Behind its roof, a chip mounter is open at the top and the back, where the cables climb to the moving heads. One removable cover should close both. Datum: machine centre x, pillar front y, floor z.
- Rear pillars: inner faces at x ±414, tops at z 1440.
- Base deck: rear edge at y 1780, with M4 threads at x 0 and ±360, z 730.
- Doors below it end at z 720.
- Roof: a flange lies on top of the cover, underside at z 1440, from y 1250 to 1280. It has 4.5 mm holes at x 0 and ±360, y 1270, screwed from above.
- No load but its own weight and handling. It comes off for cable work.
- Indoor use, painted to match. 150 a year.

Back and top meet at a right angle, so one sheet with one fold covers both and leaves no seam above the cables. It's 2 mm DC01, laser-cut and bent, with a 718 mm back and a 530 mm top. The fold stiffens the far corner, where there's no fixing.

The width of 826 mm leaves 1 mm to each pillar. The lower edge stops at z 722, 2 mm above the doors, so these come off without the cover being touched.

Three clearance holes along the bottom meet the threads in the deck. At the front the top slips under the roof's flange by 28 mm. There the screws come from above with nothing behind the sheet to hold a nut, so the cover itself is tapped M4. The front edge hangs from these screws, and almost three turns in 2 mm is enough to hold up its share of a 16 kg sheet that carries nothing else.

The part in CadQuery (millimetres):

```python
"""Rear cover."""

import cadquery as cq

CLEAR = {4: 4.5}
SKIN = 2
WIDTH = 998
WALL_Z = (92, 1440)
WALL_T = 85
INNER = WIDTH / 2 - WALL_T
SEAM = 1
BED_Z = (700, 740)
BACK_Y = 1780
ROOF_Y = (320, 1250)

rear_cover_screws = (
    cq.Workplane("XZ", origin=(0, BACK_Y + SKIN, BED_Z[1] - 10))
    .rarray(360, 1, 3, 1)
    .circle(CLEAR[4] / 2)
    .extrude(SKIN)
)
roof_tail_screws = (
    cq.Workplane("XY", origin=(0, ROOF_Y[1] + 20, WALL_Z[1]))
    .rarray(360, 1, 3, 1)
    .circle(4 / 2)
    .extrude(-SKIN)
)

cover = (
    cq.Workplane("YZ")
    .polyline([
        (BACK_Y + SKIN, BED_Z[0] + 22),
        (BACK_Y + SKIN, WALL_Z[1]),
        (ROOF_Y[1] + SKIN, WALL_Z[1]),
        (ROOF_Y[1] + SKIN, WALL_Z[1] - SKIN),
        (BACK_Y, WALL_Z[1] - SKIN),
        (BACK_Y, BED_Z[0] + 22),
    ])
    .close()
    .extrude(INNER - SEAM, both=True)
    .edges("|X and >Y and >Z")
    .fillet(2 * SKIN)
    .edges(cq.selectors.NearestToPointSelector((0, BACK_Y, WALL_Z[1] - SKIN)))
    .fillet(SKIN)
    .cut(rear_cover_screws)
    .cut(roof_tail_screws)
)

result = cover
```
